Three of these gears carry the torque of a small servo gearbox's last stage, so we need 4,500 a year. Each runs 14.7 mm from the main axis between a sun with 12 teeth (module 0.7, 20 degrees, spur, shift +0.6, root circle 7.49 mm) and a fixed ring with 72 teeth that will be cut to suit your gear.

It turns on an 8 mm hardened pin, on two needle cages side by side, each 8 mm long with 1.5 mm needles that run directly in the gear. Between the thrust washers there is 16.2 mm. The window round it is 25 mm wide.

At peak the pin takes 1,930 N, in either direction; the gear turns at 106 rpm on it. Backlash matters: allow 0.022 mm in each mesh and 0.005 mm in the needles. It is lubricated with oil for life.

The bore is a bearing raceway and the teeth reverse under load, so both need a hard skin on a tough core: 16MnCr5, hobbed, case hardened, then ground on flanks and bore.

Thirty teeth would fit the 14.7 mm centre distance exactly, but the planet would then need a shift of -0.6 to match the sun's +0.6, which thins its roots. With 29 teeth the shift is only -0.057.

The tips come to 21.56 mm, which leaves a quarter of a module above the sun's roots and 3.9 mm between neighbouring planets. The bore is 11.005 mm: pin, two needles and the allowed play. That leaves 3.7 mm of rim below the teeth.

The gear is 16 mm wide, the length of both cages, with 0.1 mm free at each washer. Each tooth is thinned by 0.011 mm, half of the mesh's play.

The model, in build123d:

```python
"""Output planet."""

import math
from collections import namedtuple
from build123d import *

EDGE = 0.3  # broken edges
PRESSURE_ANGLE = 20
RING_ADDENDUM = 0.75
OUT_MODULE, OUT_SUN_TEETH, OUT_PLANET_TEETH, OUT_RING_TEETH, OUT_SHIFT, OUT_ORBIT = 0.7, 12, 29, 72, 0.6, 14.7
OUT_THINNING = 0.011
OUT_FACE = 16
OUT_PIN = (8, 28)
NEEDLE_D = 1.5
NEEDLE_PLAY = 0.005


def tan(degrees):
    return math.tan(math.radians(degrees))


def polar(radius, degrees):
    return radius * math.cos(math.radians(degrees)), radius * math.sin(math.radians(degrees))


def stepped(outline, inside=False):
    """The (radius, z) corners of a turned outline."""
    z, steps = outline
    points, way = [], 1 if inside else -1
    for d, to, *leads in steps:
        first, last = (*leads, 0, 0)[:2]
        for point in ((d / 2 + way * first, z), (d / 2, z + first), (d / 2, to - last), (d / 2 + way * last, to)):
            if not points or math.dist(point, points[-1]) > 1e-6:
                points.append(point)
        z = to
    return points


def section(*points):
    """A closed half section, to be revolved about z."""
    with BuildSketch(Plane.XZ) as sketch:
        with BuildLine():
            Polyline(*points, close=True)
        make_face()
    return sketch.sketch


def outside(outline):
    points = stepped(outline)
    return section((0, points[0][1]), *points, (0, points[-1][1]))


def inside(outline):
    points = stepped(outline, inside=True)
    return section((0, points[0][1]), *points, (0, points[-1][1]))


Wheel = namedtuple("Wheel", "module teeth shift thinning root tip")  # a ring is given as the wheel that would fill it


def involute(cosine):
    return math.tan(math.acos(cosine)) - math.acos(cosine)


def stage_wheels(module, sun_teeth, planet_teeth, ring_teeth, sun_shift, orbit, thinning):
    """Sun, planet and ring, shifted so that both meshes close at the planets' orbit."""
    cosine = math.cos(math.radians(PRESSURE_ANGLE))

    def shifts(teeth):
        return teeth * (involute(cosine * module * teeth / 2 / orbit) - involute(cosine)) / 2 / tan(PRESSURE_ANGLE)

    planet_shift = shifts(sun_teeth + planet_teeth) - sun_shift
    sun_root, planet_root = module * (sun_teeth / 2 + sun_shift - 1.25), module * (planet_teeth / 2 + planet_shift - 1.25)
    sun_tip, planet_tip = orbit - planet_root - module / 4, orbit - sun_root - module / 4
    return (Wheel(module, sun_teeth, sun_shift, thinning, sun_root, sun_tip), Wheel(module, planet_teeth, planet_shift, thinning, planet_root, planet_tip),
            Wheel(module, ring_teeth, planet_shift + shifts(ring_teeth - planet_teeth), -thinning, orbit + planet_root + module * (1.25 - RING_ADDENDUM), orbit + planet_tip + module / 4))


OUT_SUN, OUT_PLANET, OUT_RING = stage_wheels(OUT_MODULE, OUT_SUN_TEETH, OUT_PLANET_TEETH, OUT_RING_TEETH, OUT_SHIFT, OUT_ORBIT, OUT_THINNING)


def flank_points(wheel, count):
    """(radius, angle from the tooth's middle) along an involute flank, from root to tip."""
    pitch = wheel.module * wheel.teeth / 2
    base = pitch * math.cos(math.radians(PRESSURE_ANGLE))
    half = (wheel.module * (math.pi / 2 + 2 * wheel.shift * tan(PRESSURE_ANGLE)) - wheel.thinning) / (2 * pitch)
    low = max(wheel.root, base)
    radii = [low + (wheel.tip - low) * k / (count - 1) for k in range(count)]
    flank = [(r, math.degrees(half + involute(base / pitch) - involute(base / r))) for r in radii]
    return [(wheel.root, flank[0][1])] * (wheel.root < base) + flank


def toothed(wheel, count=3):
    """A wheel's outline, with a tooth on +x; a flank is an arc, or a spline through more points."""
    flank, step = flank_points(wheel, count), 360 / wheel.teeth
    edges = []
    for k in range(wheel.teeth):
        rise, fall = ([Vector(polar(r, k * step + side * a)) for r, a in flank] for side in (-1, 1))
        for side in (rise, fall):
            edges.append(Edge.make_three_point_arc(*side[-3:]) if count == 3 else Edge.make_spline(side[-count:], parameters=list(range(count))))
            if len(flank) > count:
                edges.append(Edge.make_line(*side[:2]))
        edges += [Edge.make_three_point_arc(rise[-1], polar(wheel.tip, k * step), fall[-1]),
                  Edge.make_three_point_arc(fall[0], polar(wheel.root, (k + 0.5) * step), polar(wheel.root, (k + 1) * step - flank[0][1]))]
    return Face(Wire(edges))


def planet_outside(wheel, face):
    return (0, [(2 * wheel.tip, face, EDGE, EDGE)])


def planet_bore(pin, face):
    return (0, [(pin[0] + 2 * NEEDLE_D + NEEDLE_PLAY, face, 0.2, 0.2)])  # the needles' raceway


wheel = OUT_PLANET
face = OUT_FACE
pin = OUT_PIN

with BuildPart() as part:
    revolve(outside(planet_outside(wheel, face)), Axis.Z)
    extrude(toothed(wheel._replace(tip=wheel.tip + 0.01)), amount=face, dir=(0, 0, 1), mode=Mode.INTERSECT)
    revolve(inside(planet_bore(pin, face)), Axis.Z, mode=Mode.SUBTRACT)

result = part.part
```
